On our beach cleaner the pickup swings in two bearing blocks, each on top of a steel post. I need the piece that joins block to post.

The post is a 40 × 60 × 3 mm tube with its 60 mm side fore and aft, and its foot is welded shut. From the post's axis, the block's two M10 × 30 screws stand 60 mm ahead and 60 mm behind, both 2.5 mm toward the robot's middle. The block's base is 25 mm wide, 150 mm long and 20 mm thick under the screw heads. The swing axis lies 50 mm above the base.

Worst case is the blade catching a stone: 5 kN to the rear and 2.7 kN upward on one block. The block must come off for service. Build rate: 120 pieces a year, outdoors by the sea.

The screws lie 30 mm outside the post's walls, so the post needs a stiff plate on top. I use 12 mm S235, laser cut and welded on, with two tapped M10 holes. The screws reach 10 mm into the plate, one full diameter of thread, and no nut has to be held underneath.

The plate is 50 × 152 mm. That supports the block's full length and leaves a 5 mm ledge beside the post for the weld.

The rearward force tips the block: 5 kN × 50 / 120 = 2.1 kN on one screw. Half the uplift adds 1.35 kN. Over the 30 mm overhang that makes 103 N m, and 103 N m / 1,200 mm³ = 86 MPa.

A 14 mm hole in the middle lets hot air out while the post is welded shut. The block then covers the hole, by only 3 mm on the outer side, but doesn't seal it: salt water would creep in and stay, since the post's foot is shut. So after painting I have the hole filled flush with non-sag polyurethane sealant, which cures before the block goes on. It stays in place when the block comes off for service. The model below shows the hole without the sealant.

The part in FreeCAD (millimetres):

```python
"""Pivot cap."""

import FreeCAD as App
import Part
from FreeCAD import Vector

SIDES = (-1, 1)
RAIL_X = 470
TUBE = (40, 60)
BLOCK_X = 467.5
BLOCK_BOLT = 60
CAP = 12


def make_pivot_cap():
    width, length = TUBE[0] + 10, 2 * BLOCK_BOLT + 32
    cap = Part.makeBox(width, length, CAP, Vector(-width / 2, -length / 2, -CAP / 2))
    corners = [e for e in cap.Edges if abs(e.BoundBox.ZLength - CAP) < 0.01]
    cap = cap.makeFillet(6, corners)
    holes = [Part.makeCylinder(10 / 2, CAP, Vector(BLOCK_X - RAIL_X, s * BLOCK_BOLT, -CAP / 2)) for s in SIDES]
    holes.append(Part.makeCylinder(7, CAP, Vector(0, 0, -CAP / 2)))  # vent for welding; filled flush after painting with sealant, which isn't drawn
    return cap.cut(holes)


result = make_pivot_cap()
Part.show(result)
```
